On each side of an indoor robot, an open slot for a laser scanner runs back along the base, and something must close it off from the wheel drive behind. Measured from the midpoint between two M5 screws, 60 mm apart one above the other on the bay wall's outer face, the slot reaches from 6 to 47 mm up; it ends in the side cover 121 mm out and 51 mm behind the screws, the wall's front edge is 15 mm ahead, and the drive's nearest part is 63 mm behind. It carries no load but its own weight and the robot's shaking, and 120 are needed a year, two for each robot.

With no load to carry, this is a plain angle in 2 mm 5052-H32, laser cut with one bend and powder coated. One leg lies on the wall under the two M5 screws. The other stands out 117 mm, which stops 4 mm short of the side cover, and its rear face is 51 mm behind the screws, in line with the end of the slot. That leaves 12 mm to the drive.

It is 100 mm high, 50 mm each way from the midpoint, so it covers the slot's top edge by 3 mm. Since it is symmetric about that midpoint, the same piece turned over serves the other side. The free corners are rounded to 6 mm.

CAD program (CadQuery, mm):

```python
"""Slot baffle."""

import cadquery as cq

SHEET = 2
BULKHEAD_SCREW_Z = (145, 205, 265)
BAFFLE = (117, 51, 100)
CLEAR = {3: 3.4, 4: 4.5, 5: 5.5, 6: 6.6, 8: 9}
BEND_RADIUS = 2

BAFFLE_SCREWS = [(0, way * (BULKHEAD_SCREW_Z[1] - BULKHEAD_SCREW_Z[0]) / 2) for way in (1, -1)]


def make_slot_baffle():
    """Shuts the laser slot off from the drives."""
    length, top, width = BAFFLE
    bend = SHEET + BEND_RADIUS
    screw_holes = (
        cq.Workplane("YZ")
        .pushPoints(BAFFLE_SCREWS)
        .circle(CLEAR[5] / 2)
        .extrude(SHEET)
    )
    return (
        cq.Workplane("XY")
        .moveTo(length, top)
        .lineTo(bend, top)
        .tangentArcPoint((0, top - bend), relative=False)
        .lineTo(0, -14)
        .lineTo(SHEET, -14)
        .lineTo(SHEET, top - bend)
        .tangentArcPoint((bend, top - SHEET), relative=False)
        .lineTo(length, top - SHEET)
        .close()
        .extrude(width / 2, both=True)
        .edges("|Y and >X")
        .fillet(6)
        .cut(screw_holes)
    )


result = make_slot_baffle()
```
